After assembly, a servo motor's rotor is balanced in two planes by taking metal away. Provide that metal, one piece at each end of the rotor core.

Each sits on a steel seat 36 mm in diameter and 7 mm long, next to the core or its collar. The core's length varies by up to 1 mm, so the rear piece must go right up to the core wherever that ends, and may come to lie inside the ends of the magnets. Their inner faces are at radius 31.55 mm. It must not draw their field away.

Speed is 2,000 rpm and the rotor may run 60 K warmer than when it was built; nothing may creep along the shaft. Two per motor, 12,000 a year.

Metal under magnet ends must be non-magnetic, and it should drill easily: 6061-T6 aluminium.

The piece is a plain ring, 62 mm outside, which passes under the magnets with 0.55 mm to spare all round. It is 5 mm thick on a 7 mm seat, so the rear one can follow a core that comes out long or short.

The bore is 35.92 mm, a press fit of 0.08 mm. Over 60 K the aluminium outgrows the steel by 36 × 11e-6 × 60 = 0.024 mm, so about 0.056 mm of grip remains. Pressing it on strains the bore by 0.08 / 36, roughly 150 MPa, well under the yield of 6061-T6.

Turning from tube wastes little, as most of the hole is already there. Chamfers of 0.5 mm on all edges start the ring on its seat, whichever way round it is put.

The model, in build123d:

```python
"""Balance ring."""

from build123d import *

LEAD_IN = 0.5
CORE_SEAT_D = 36
BALANCE_D = 62
BALANCE_T = 5
BALANCE_GRIP = 0.08


def ring(bore, outside, height):
    with BuildPart() as part:
        with BuildSketch():
            Circle(outside / 2)
            Circle(bore / 2, mode=Mode.SUBTRACT)
        extrude(amount=height)
    return part.part


with BuildPart() as balance:
    add(ring(CORE_SEAT_D - BALANCE_GRIP, BALANCE_D, BALANCE_T))
    chamfer(balance.edges().filter_by(GeomType.CIRCLE), LEAD_IN)

result = balance.part
```
